- Takes the drive from a 10-tooth steel pinion and passes it to a coaxial pinion that drives a servo's output.
- 100,000 a year.
- Measured from this wheel's lower face, on its axis:
  - 10-tooth pinion: module 0.4, 20°, shift +0.4, at 9.0 centres, teeth from −1.45 to 2.05. Force 107 N at stall.
  - Coaxial pinion: 11 teeth, module 0.5, shift +0.4. Its end is turned down to Ø5.9 for 2.1 and comes in from below. Torque 0.75 N·m.
  - Output hub: Ø7, at 11.0 centres. Below it a gear rim ends at −0.5, and above it a shoulder starts at 2.3.
- Speed up to 190 rpm, in EP grease.
- Stall lasts 2 s at a time and recurs through the servo's life.

Centres of 9.0 with a 10-tooth pinion of module 0.4 give 35 teeth. The wheel is shifted inward by 0.4, which brings its tip to Ø14.48. It then turns beside the output hub with 11 − 3.5 − 7.24 = 0.26 to spare.

The face is 2.0 wide. That stays inside the 10-tooth pinion's length, clears the rim by 0.5 and the shoulder by 0.3, and lets the coaxial pinion stand 0.1 proud, so that the pinion takes the thrust. The load is 107 / (2.0 × 0.4) = 134 MPa before the form factor, and it repeats. So the wheel is 16MnCr5, hobbed and then case-hardened.

A toothed hole fits the coaxial pinion's reduced end, tight by 0.02 on the lands and free on the flanks. All 11 teeth share the 0.75 N·m. The lower face is countersunk to Ø6.2, because the pinion enters there.

The model, in CadQuery:

```python
"""Third wheel."""

"""The toothed hole is countersunk to mouth_d at the end from which its pinion enters, "-Z"."""

import math
import cadquery as cq

pressure_angle, shift = 20, 0.4
backlash, fast_backlash = 0.015, 0.035  # off one gear's teeth; the three compound wheels take more, which the output hardly feels
topped = 0.9  # a hardened pinion's addendum in modules: its tips are wide enough to keep a soft core


class Gear:
    def __init__(self, module, teeth, shift, backlash=backlash, addendum=1):
        self.module = module
        self.teeth = teeth
        self.shift = shift
        self.backlash = backlash
        self.addendum = addendum


third_wheel = Gear(0.4, 35, -shift, fast_backlash)
third_pinion = Gear(0.5, 11, shift, addendum=topped)


def tip_d(gear):
    return gear.module * (gear.teeth + 2 * gear.addendum + 2 * gear.shift)


def root_d(gear):
    return gear.module * (gear.teeth - 2.5 + 2 * gear.shift)


seat_press, seat_flank_play, gear_chamfer = 0.02, 0.015, 0.1  # the seat is tight on its lands and free on its flanks
sink_angle, sink_over = 120, 0.3  # the countersink of a wheel's hole, and how much wider it is than the seat
third_seat_d = 5.9
third_face = 2


def polar(r, angle):
    return r * math.cos(angle), r * math.sin(angle)


def half_tooth(gear, r):
    """Half the angle that an involute tooth spans at radius r."""
    a = math.radians(pressure_angle)
    b = math.acos(min(gear.module * gear.teeth / 2 * math.cos(a) / r, 1))
    at_pitch = (math.pi / 2 + 2 * gear.shift * math.tan(a) - gear.backlash / gear.module) / gear.teeth
    return at_pitch + (math.tan(a) - a) - (math.tan(b) - b)


def flank_radii(gear, outer, count):
    """Radii along a flank, from the root fillet outward."""
    foot = root_d(gear) / 2 + 0.22 * gear.module
    return [foot + (outer - foot) * k / (count - 1) for k in range(count)]


def tooth_gaps(gear, height):
    """All the gaps of a gear; a tooth stands on +x."""
    pitch, radii = 2 * math.pi / gear.teeth, flank_radii(gear, tip_d(gear) / 2 + 0.02, 7)
    near = [polar(r, half_tooth(gear, r)) for r in radii]
    far = [polar(r, pitch - half_tooth(gear, r)) for r in radii]
    gap = (
        cq.Workplane("XY")
        .moveTo(*near[0])
        .spline(near[1:], includeCurrent=True)
        .lineTo(*polar(radii[-1] + gear.module, pitch / 2))
        .lineTo(*far[-1])
        .spline(far[-2::-1], includeCurrent=True)
        .threePointArc(polar(root_d(gear) / 2, pitch / 2), near[0])
        .close()
        .extrude(height)
        .val()
    )
    return cq.Workplane("XY").polarArray(0, 0, 360, gear.teeth).eachpoint(lambda loc: gap.moved(loc))


def seat_outline(pinion, seat_d):
    """The toothed hole that grips a pinion's seat."""
    pitch = 2 * math.pi / pinion.teeth
    flank = [(r, half_tooth(pinion, r) + seat_flank_play / r) for r in flank_radii(pinion, (seat_d - seat_press) / 2, 3)]
    tooth = [(r, -a) for r, a in flank] + [(flank[-1][0], 0)] + flank[::-1] + [(root_d(pinion) / 2 + 2 * seat_flank_play, pitch / 2)]
    return [polar(r, k * pitch + a) for k in range(pinion.teeth) for r, a in tooth]


hole = seat_outline(third_pinion, third_seat_d)
mouth_d = third_seat_d + sink_over

wheel = (
    cq.Workplane("XY")
    .circle(tip_d(third_wheel) / 2)
    .extrude(third_face)
    .edges("%CIRCLE")
    .chamfer(gear_chamfer)
    .faces("<Z")
    .workplane(origin=(0, 0, 0))
    .cskHole(root_d(third_pinion), mouth_d, sink_angle)
    .cut(tooth_gaps(third_wheel, third_face))
    .cut(cq.Workplane("XY").polyline(hole).close().extrude(third_face))
)

result = wheel
```
